The tub of a rescue drone's body, between hub and removable cover. Datum: top of the hub plate, over the hub's middle.

- Hub: M3 screws 27 mm each side, at 52 and 18 ahead and 128 aft. They also hold an equipment tray, underside 8.5 up.
- Electronics box on the tray: screwed from below, 38 each side, 66 and 182 ahead.
- Battery: 1.15 kg, 66 wide, from 20 ahead to 146 aft, underside 12.7 up. It mustn't slide. Two straps tie it down to the tray.
- Wires drop through a 47 × 24 opening in tray and plate, centred 32 ahead; the edges are sharp.
- Cover: M2.5 screws from the sides, 56 out, at 84 ahead (65.5 up) and 18 aft (64.5 up).
- Nose piece: meets the tub about 190 ahead.
- An 8 mm push switch faces aft on the centreline, 186 aft, 15.5 up.
- A compass, 16 × 16 and 8 thick, is glued on upright: its centre 23 to the right and 33.5 up, its front face 148.3 aft.
- Side trims: one screw each, 60 out, 158 aft, 28.5 up.
- Spray gets in and must leave.
- 60 a year.

Nearly every neighbour wants its own post, stop or seat, so I print the tub in PA12 with all of them grown from a 1.2 mm skin. A moulded tub would need slides for the side screws, and 60 a year won't pay for that.

Ten posts fill the gap under the tray: six on the hub's screws and four under the box. The box's screws enter from below.

The battery is trapped lengthwise. Behind it stand two ribbed stops, 0.3 mm clear. The right one carries the compass on its back, beside the rib. In front, the collar round the wire opening rises 10 mm above the tray's floor. The same collar keeps the wires off the sheet's edges.

Four ribbed posts carry threaded inserts for the cover. From 83 mm ahead to the tail, the upper edge has a lip that stands 5 mm up inside the cover, so spray has to climb to enter. What does get in leaves by three 5 mm holes in the floor. The switch sits in a pad 6 mm thick.

CAD program (CadQuery, mm):

```python
"""Lower shell. The nose points to -y, and the brief's datum lies at z = 251.5."""

import math
import cadquery as cq

HUB_TOP = 250
TOP_T = 1.5
PLATE_T = 1.2
RAIL_X = 27
TRAY_SCREWS_Y = (-52, -18, 128)
WIRE_SLOT, WIRE_SLOT_Y, WIRE_COLLAR = (47, 24), -32, (0.4, 2)  # the collar's outside and inside, from the slot's edge
SHELL_WALL, LAP_WALL, SEAM = 1.2, 2.8, 0.3
SHELL_BLENDS = (2.5, 2.5, 0, 0, 0)  # at each crease; the last three are crisp
SHELL = [  # floor edge, waist, brim, foot and edge of the crown, each from nose to tail
    [(7, -273, 256), (20, -264, 256), (37, -236, 255), (52, -195, 255), (57, -120, 255), (58, -20, 255), (57, 70, 255), (52, 135, 255), (36, 170, 255), (10, 180, 255)],
    [(8, -283, 281), (23, -275, 283), (40, -253, 288), (58, -206, 296), (67, -120, 300), (68, -20, 302), (66, 70, 298), (59, 140, 286), (40, 176, 275), (12, 186, 272)],
    [(8, -281, 288), (22, -273, 291), (38, -252, 299), (55, -205, 314), (65, -120, 325), (66, -20, 328), (64, 70, 323), (57, 140, 308), (39, 175, 293), (11, 183, 288)],
    [(6, -263, 298), (16, -257, 300), (28, -239, 306), (42, -201, 318), (51, -120, 330), (53, -20, 334), (52, 70, 331), (47, 137, 320), (33, 168, 306), (9, 175, 301)],
    [(4, -252, 319), (12, -247, 320), (23, -231, 323), (35, -197, 331), (40, -120, 346), (39, -20, 351), (38, 70, 349), (35, 130, 340), (24, 156, 331), (7, 163, 328)],
]
NOSE_SEAM = [(-187, 245), (-194, 262), (-185, 292), (-170, 321), (-167, 326), (-161, 336), (-150, 365)]
CHEEK_SEAM = [(-194, 262), (-114, 262)]
WAIST_SEAM = [(-88, 305), (-20, 306), (70, 302), (140, 291), (200, 276)]
CANOPY_SCREWS = [(56, -84, 317), (56, 18, 316)]
FLOOR_DRAINS = [(49, 30), (-49, 30), (0, 160)]
DRUM_AT = (60, 158, 280)
SWITCH_AT = (0, 186, 267)
SWITCH_WALL = 6
TRAY_Z = 260
BATTERY = (66, 166, 52)
BATTERY_Y = 63
STOP_X = (12, 32)
STOP_T = 2
STOP_TOP = 294
BOX = (84, 124, 41.5)
BOX_Y = -124
BOX_POSTS = (76, 116)
TRAY_TOP = TRAY_Z + PLATE_T
LID_Z = TRAY_TOP + BOX[2]
BATTERY_FRONT, BATTERY_REAR = BATTERY_Y - BATTERY[1] / 2, BATTERY_Y + BATTERY[1] / 2
WING_Z = HUB_TOP + TOP_T
SIDES = (1, -1)


def facing(origin, way):
    """A workplane whose normal points that way, level with the ground."""
    return cq.Workplane(cq.Plane(origin, (0, 0, 1), way))


def corners_of(size, y=0):
    return [(i * size[0] / 2, y + j * size[1] / 2) for i in SIDES for j in SIDES]


def both_sides(points):
    return [(side * p[0], *p[1:]) for side in SIDES for p in points]


def rods(points, z, d, height):
    """Upright cylinders from z; a negative height runs down."""
    return cq.Workplane("XY", origin=(0, 0, z)).pushPoints(points).circle(d / 2).extrude(height)


def across(points, half=100):
    """A side view (y, z), drawn right across the product."""
    return cq.Workplane("YZ", origin=(-half, 0, 0)).polyline(points).close().extrude(2 * half)


def fair(points, steps):
    """A line from bow to stern that leaves and meets the centre almost square."""
    ends = [
        cq.Vector(1, 0.3, 0) * ((points[1] - points[0]).Length / (steps[1] - steps[0])),
        cq.Vector(-1, 0.3, 0) * ((points[-1] - points[-2]).Length / (steps[-1] - steps[-2])),
    ]
    return cq.Edge.makeSpline(points, tangents=ends, parameters=steps, scale=False)


def inset(lines, steps, wall):
    """The crease lines of the same body, one wall further in."""
    moved = []
    for j, line in enumerate(lines):
        edge, row = fair(line, steps), []
        for i, p in enumerate(line):
            along = edge.tangentAt(steps[i], mode="parameter")
            run = line[min(i + 1, len(line) - 1)] - line[max(i - 1, 0)]
            lid = cq.Vector(0, -run.z, run.y).normalized()
            below = along.cross(p - lines[j - 1][i]).normalized() if j else lid * -1
            above = along.cross(lines[j + 1][i] - p).normalized() if j + 1 < len(lines) else lid
            row.append(p - (below + above) * (wall / (1 + below.dot(above))))
        moved.append(row)
    return moved


def skin(creases, widths, wall=0):
    """A symmetric body planked between crease lines, each blended over its width; with wall, the room inside it."""
    lines = [[cq.Vector(*p) for p in line] for line in creases]
    steps = [0.0]
    for a, b in zip(creases[2], creases[2][1:]):
        steps.append(steps[-1] + math.dist(a, b))
    if wall:
        lines, widths = inset(lines, steps, wall), [width and max(width - wall / 3, 1) for width in widths]

    def loop(points):
        side = fair(points, steps)
        bow, stern = [cq.Edge.makeLine(p, cq.Vector(-p.x, p.y, p.z)) for p in (points[0], points[-1])]
        return [side, stern, side.mirror("YZ"), bow]

    def set_back(line, toward, blend):
        return [p + (q - p) * min(blend / (q - p).Length, 0.4) for p, q in zip(line, toward)]

    def middle(line):
        spine = [cq.Vector(0, p.y, p.z) for p in line]
        return [spine[1], (spine[1] + spine[2]) * 0.5, *spine[2:-2], (spine[-2] + spine[-3]) * 0.5, spine[-2]]

    rows, blends = [middle(lines[0]), *lines, middle(lines[-1])], []
    for below, line, above, width in zip(rows, rows[1:], rows[2:], widths):
        if width:
            start, end = set_back(line, below, width), set_back(line, above, width)
            crest = [(a + p * 2 + b) * 0.25 for a, p, b in zip(start, line, end)]
            blends.append([loop(start), loop(crest), loop(end)])
        else:
            blends.append([loop(line)])

    faces = [cq.Face.makeRuledSurface(rim[0], rim[2]) for rim in (blends[0][0], blends[-1][-1])]
    for loops in blends:
        if len(loops) > 1:
            blend = cq.Solid.makeLoft([cq.Wire.assembleEdges(edges) for edges in loops])
            faces += [face for face in blend.Faces() if face.geomType() != "PLANE"]  # without end caps
    for low, high in zip(blends, blends[1:]):
        faces += [cq.Face.makeRuledSurface(a, b) for a, b in zip(low[-1], high[0])]
    return cq.Solid.makeSolid(cq.Shell.makeShell(faces))


def shell(wall=0):
    return cq.Workplane(obj=skin(SHELL, SHELL_BLENDS, wall))


def wire_slot(inset=0):
    return (
        cq.Workplane("XY", origin=(0, WIRE_SLOT_Y, HUB_TOP))
        .rect(WIRE_SLOT[0] - 2 * inset, WIRE_SLOT[1] - 2 * inset)
        .extrude(LID_Z - HUB_TOP)
        .edges("|Z")
        .fillet(5 - inset)
    )


def shifted(line, y=0, z=0):
    return [(a + y, b + z) for a, b in line]


def ahead_of(seam):
    return across([(-300, 240), (seam[0][0], 240), *seam, (seam[-1][0], 380), (-300, 380)])


def below(seam):
    return across([(-300, 240), (-300, seam[0][1]), *seam, (220, seam[-1][1]), (220, 240)])


def lapped(own, lap, core):
    """A piece of the shell: the wall within own, a lip under its neighbour within lap, and a doubled edge outside core."""
    body = shell().intersect(own).union(shell(SHELL_WALL + SEAM).intersect(lap), clean=False)
    return body.cut(shell(SHELL_WALL).intersect(core), clean=False).cut(shell(LAP_WALL))


TRAY_BOLTS = both_sides([(RAIL_X, y) for y in TRAY_SCREWS_Y])
BOX_SCREWS = corners_of(BOX_POSTS, BOX_Y)
STOP_Y = BATTERY_REAR + SEAM
FLOOR_Z = SHELL[0][4][2]

seam, behind = CHEEK_SEAM + WAIST_SEAM, ahead_of(shifted(NOSE_SEAM, SEAM))
start = WAIST_SEAM[0][0]
lap = across([(start + 5, 280), (start + 5, WAIST_SEAM[0][1] + 5), *shifted(WAIST_SEAM[1:], z=5), (200, 266), (140, 270)])
core = below([(start - 6, 330), (start - 5, 300), *shifted(WAIST_SEAM, z=-5)])
tub = lapped(below(seam).cut(behind), lap, core)

# ribbed posts with inserts for the canopy
mid_wall = shell(SHELL_WALL / 2)
for x, y, z in CANOPY_SCREWS:
    rib = across([(y - 1, 250), (y + 1, 250), (y + 1, z - 14), (y - 1, z - 14)])
    gap = across([(y - 2, 240), (y + 2, 240), (y + 2, z), (y - 2, z)], x - 7)
    tub = tub.union(rib.intersect(mid_wall).cut(gap))
    posts = cq.Workplane("XY", origin=(0, 0, z + 4.5)).pushPoints(both_sides([(x - 3.5, y)])).rect(7, 8).extrude(-30)
    tub = tub.union(posts)
for p in both_sides(CANOPY_SCREWS):
    tub = tub.cut(facing(p, (p[0], 0, 0)).circle(3.5 / 2).extrude(-7))

# posts between the hub and the tray
tub = tub.union(rods(TRAY_BOLTS, WING_Z, 10, TRAY_Z - WING_Z))
tub = tub.union(rods(BOX_SCREWS, FLOOR_Z - 0.5, 8, TRAY_Z - FLOOR_Z + 0.5))
tub = tub.cut(rods(TRAY_BOLTS + BOX_SCREWS, TRAY_Z, 3.4, -10))

# it keeps the wires off the edges of plate and tray, and its back stops the battery
collar = across([(-60, HUB_TOP + 0.3), (-60, TRAY_TOP + 0.5), (WIRE_SLOT_Y, TRAY_TOP + 0.5), (BATTERY_FRONT - 4, TRAY_TOP + 10), (0, TRAY_TOP + 10), (0, HUB_TOP + 0.3)])
tub = tub.union(wire_slot(WIRE_COLLAR[0]).intersect(collar))
tub = tub.cut(wire_slot(WIRE_COLLAR[1]))

# ribbed stops behind the battery
for side in SIDES:
    stop = (
        cq.Workplane("XY", origin=(side * sum(STOP_X) / 2, STOP_Y + STOP_T / 2, FLOOR_Z + SHELL_WALL / 2))
        .rect(STOP_X[1] - STOP_X[0], STOP_T)
        .extrude(STOP_TOP - FLOOR_Z)
    )
    rib = across([(STOP_Y + 1, FLOOR_Z + SHELL_WALL / 2), (STOP_Y + 10, FLOOR_Z + SHELL_WALL / 2), (STOP_Y + 1, STOP_TOP)], STOP_T / 2)
    tub = tub.union(stop).union(rib.translate((side * (STOP_X[0] + STOP_T / 2), 0, 0)))

tub = tub.cut(rods(FLOOR_DRAINS, FLOOR_Z + 2, 5, -3))

for p in both_sides([DRUM_AT]):
    drum = facing(p, (p[0], 0, 0))
    tub = tub.union(drum.circle(4).extrude(-14)).cut(drum.circle(2.3 / 2).extrude(-14))

# arming switch
switch = facing(SWITCH_AT, (0, 1, 0))
tub = tub.union(switch.circle(7).extrude(-SWITCH_WALL))
tub = tub.cut(switch.circle(8.4 / 2).extrude(-SWITCH_WALL))
tub = tub.cut(switch.workplane(offset=-SWITCH_WALL).circle(16 / 2).extrude(-6))

result = tub
```
